Hold the camera of a racing quadcopter, looking 52 degrees up from level. 500 a year.

The camera has a 14 mm square body, 7.5 mm deep, behind a 12 mm lens barrel 11 mm long. It weighs 4.5 g and must come out of your part without tools. Its lead, 0.9 mm thick, leaves the middle of the body's top side, 0.7 mm ahead of the back.

You have two upright hexagonal posts to hold on to, 4.5 mm across flats, 25 mm long and 20 mm apart. Datum: midway between their feet. A plate is screwed on the post tops last, with a notch 13.4 mm wide that runs back to 4 mm behind the posts. Plugs stand 11 mm behind the posts, and a board's edge 3.7 mm behind them at heights 5.5 to 7.1. Propellers sweep circles of 65 mm radius, centred 41.3 mm forward and 67.2 mm to each side, at the height of the post tops.

Flight loads are under 1 N, but the nose hits gates and ground.

The nose takes knocks, so the mount is one soft TPU piece that gives and recovers. It is moulded and drawn along the lens, with slides and pins for the sleeves.

Two sleeves, 20 mm long, grip the posts. Their 4.9 mm bores stretch 0.3 mm over the post corners, so friction holds them, and the mount pulls off by hand once the plate above is off. Each has a window in its outer side. A bridge 6 mm high joins them under the plate.

Toward the camera each sleeve has a slit 3.6 mm wide, which runs down through the foot. With a closed foot, the wall there between bore and camera pocket would be only 0.3 mm and run out to nothing at the lead-in, too thin to mould soundly or to stretch over a post. The top 4 mm of each sleeve stays a closed ring and grips.

The camera goes in from behind. An 11.8 mm bore grips the barrel, the body sits in a 14.2 mm pocket, and four hooks close 0.8 mm over its back edge. They are soft enough to snap past and to strip from the mould.

The shroud is round, 15.4 mm across, and flows into a 17 mm square case. Its front is level with the barrel's and about 2 mm from the blade tips. It cushions the barrel, but the glass can still be scratched.

CAD program (CadQuery, mm):

```python
"""Camera mount. Lens shroud, camera case and two post sleeves in one piece. The camera goes in from behind, past four hooks.
The nose points to -x and z is up. The origin lies 25.8 mm behind the brief's datum and 5 mm below it."""

import math
import cadquery as cq

ARM_T = 5
POST_AF, POST_L, POST_CLEAR, POST_Y = 4.5, 25, 46.5, 10  # 46.5 is free between these front posts and a rear pair, which the mount doesn't touch
POST_CORNERS = POST_AF / math.cos(math.radians(30))
POST_X = (POST_CLEAR + POST_CORNERS) / 2
POST_TOP = ARM_T + POST_L
SLEEVE_D, SLEEVE_BORE = 6.9, 4.9  # stretches 0.3 over the corners of a post
STRETCH, HOLDER_DRAFT = 0.2, 1  # seats are so much smaller than what they grip; draft
CAMERA_AT, CAMERA_TILT = (-35.8, 0, 30.3), 52  # middle of the lens face, degrees above level
CAMERA_W, CAMERA_BODY, LENS_D, LENS_L = 14, 7.5, 12, 11  # 14 mm nano camera standard
SHROUD_D, SHROUD_L, SHROUD_BLEND, SHROUD_EDGE = 15.4, 6.5, 4.5, 0.7  # the round shroud flows into the square case
CASE_W, CASE_BACK, CASE_R, CASE_PLAY = 17, 16.8, 2, 0.2
HOOK_W, HOOK_Y, HOOK_T, HOOK_LIP = 3.5, 3.8, 1.6, 0.8  # four hooks close behind the camera
FRONT_SLEEVE_L, HOOD, HOOD_H = 20, (-27.5, -23), 6
SLEEVE_WINDOW, SLEEVE_WINDOW_Y, SLEEVE_WINDOW_R = (15.5, 26), 11.5, 1.2
SLEEVE_SLIT = 3.6  # where camera pocket and post meet
LEAD_IN = 0.3
QUARTERS = [(-1, -1), (-1, 1), (1, 1), (1, -1)]
POSTS = [(i * POST_X, j * POST_Y) for i, j in QUARTERS]
CAMERA = cq.Location(cq.Plane(CAMERA_AT, (0, -1, 0), (-math.cos(math.radians(CAMERA_TILT)), 0, math.sin(math.radians(CAMERA_TILT)))))


def turned(profile):
    """A body of revolution about z from (radius, z) corners."""
    return cq.Workplane("XZ").polyline(profile).close().revolve(360, (0, 0, 0), (0, 1, 0))


def sleeve_bore(length):
    """A post's way through a sleeve that stands on z = 0, with its lead-in."""
    r = SLEEVE_BORE / 2
    return turned([(0, 0), (r + LEAD_IN, 0), (r, 2 * LEAD_IN), (r, length), (0, length)])


def rounded(width, radius):
    """A square with round corners."""
    return cq.Sketch().rect(width, width).vertices().fillet(radius).reset()


def drafted(width, radius, length, draft):
    """A rounded square that runs down from z = 0 and narrows by its draft."""
    inset = length * math.tan(math.radians(draft))
    end = rounded(width - 2 * inset, radius - inset).moved(cq.Location((0, 0, -length)))
    return cq.Workplane("XY").placeSketch(rounded(width, radius), end).loft(ruled=True)


def aimed(body):
    """A body drawn with the lens face on z = 0, looking up, moved to where the camera sits."""
    return cq.Workplane(obj=body.val().moved(CAMERA))


front, back, low = SHROUD_L + SHROUD_BLEND, LENS_L + CAMERA_BODY, POST_TOP - FRONT_SLEEVE_L
pocket, slope = (CAMERA_W + CASE_PLAY) / 2, math.tan(math.radians(HOLDER_DRAFT))
wall = lambda depth: CASE_W / 2 - (depth - front) * slope

case = drafted(CASE_W, CASE_R, CASE_BACK - front, HOLDER_DRAFT).translate((0, 0, -front))

# the circle's seam lies at -60 degrees
ring = cq.Sketch().circle(SHROUD_D / 2).moved(cq.Location((0, 0, SHROUD_BLEND), (0, 0, 1), -60))
blend = (
    cq.Workplane("XY", origin=(0, 0, -front))
    .placeSketch(rounded(CASE_W, CASE_R), ring)
    .loft(ruled=True)
)

shroud = (
    turned([(0, -SHROUD_L), (SHROUD_D / 2, -SHROUD_L), (SHROUD_D / 2 - SHROUD_L * slope, 0), (0, 0)])
    .faces(">Z")
    .edges()
    .fillet(SHROUD_EDGE)
)

hood = cq.Workplane("XY", origin=(HOOD[0], 0, POST_TOP - HOOD_H)).box(
    HOOD[1] - HOOD[0], 2 * POST_Y, HOOD_H, centered=(False, True, False)
)
sleeves = cq.Workplane("XY", origin=(0, 0, low)).pushPoints(POSTS[:2]).circle(SLEEVE_D / 2).extrude(FRONT_SLEEVE_L)

mount = aimed(case.union(blend).union(shroud)).union(hood).union(sleeves)
for x, y in POSTS[:2]:
    mount = mount.cut(sleeve_bore(FRONT_SLEEVE_L).translate((x, y, low)))

# a window in the outer side of each sleeve
windows = (
    cq.Workplane("YZ", origin=(-POST_X, 0, 0))
    .pushPoints([(j * (SLEEVE_WINDOW_Y + SLEEVE_D / 2), sum(SLEEVE_WINDOW) / 2) for j in (-1, 1)])
    .rect(SLEEVE_D, SLEEVE_WINDOW[1] - SLEEVE_WINDOW[0])
    .extrude(SLEEVE_D, both=True)
    .edges("|X")
    .fillet(SLEEVE_WINDOW_R)
)
mount = mount.cut(windows)

lens_r = (LENS_D - STRETCH) / 2
lens = turned([(0, 0), (lens_r, 0), (lens_r, 2 * LEAD_IN - LENS_L), (LENS_D / 2 + LEAD_IN, -LENS_L), (0, -LENS_L)])
body = drafted(2 * pocket, CASE_R / 2, back, -HOLDER_DRAFT).translate((0, 0, -LENS_L))
mount = mount.cut(aimed(lens)).cut(aimed(body))

# the slits run out through the sleeves' feet
way_in = cq.Workplane("XY", origin=(0, 0, -LENS_L - back)).rect(2 * POST_Y, 2 * pocket).extrude(back)
slits = cq.Workplane("XY", origin=(-POST_X, 0, low)).box(
    SLEEVE_SLIT, 2 * POST_Y, FRONT_SLEEVE_L, centered=(True, True, False)
)
mount = mount.cut(slits.intersect(aimed(way_in)))

root, lip, end = pocket + (CASE_BACK - LENS_L) * slope, CAMERA_W / 2 - HOOK_LIP, back + HOOK_T
hook = [(root, CASE_BACK), (root, back), (lip, back), (lip, back + HOOK_T / 3), (root, end), (wall(end), end), (wall(CASE_BACK), CASE_BACK)]
hooks = (
    cq.Workplane("YZ", origin=(HOOK_Y, 0, 0))
    .polyline([(y, -depth) for y, depth in hook])
    .close()
    .extrude(HOOK_W / 2, both=True)
    .mirror("YZ", union=True)
    .mirror("XZ", union=True)
)
mount = mount.union(aimed(hooks))

result = mount
```
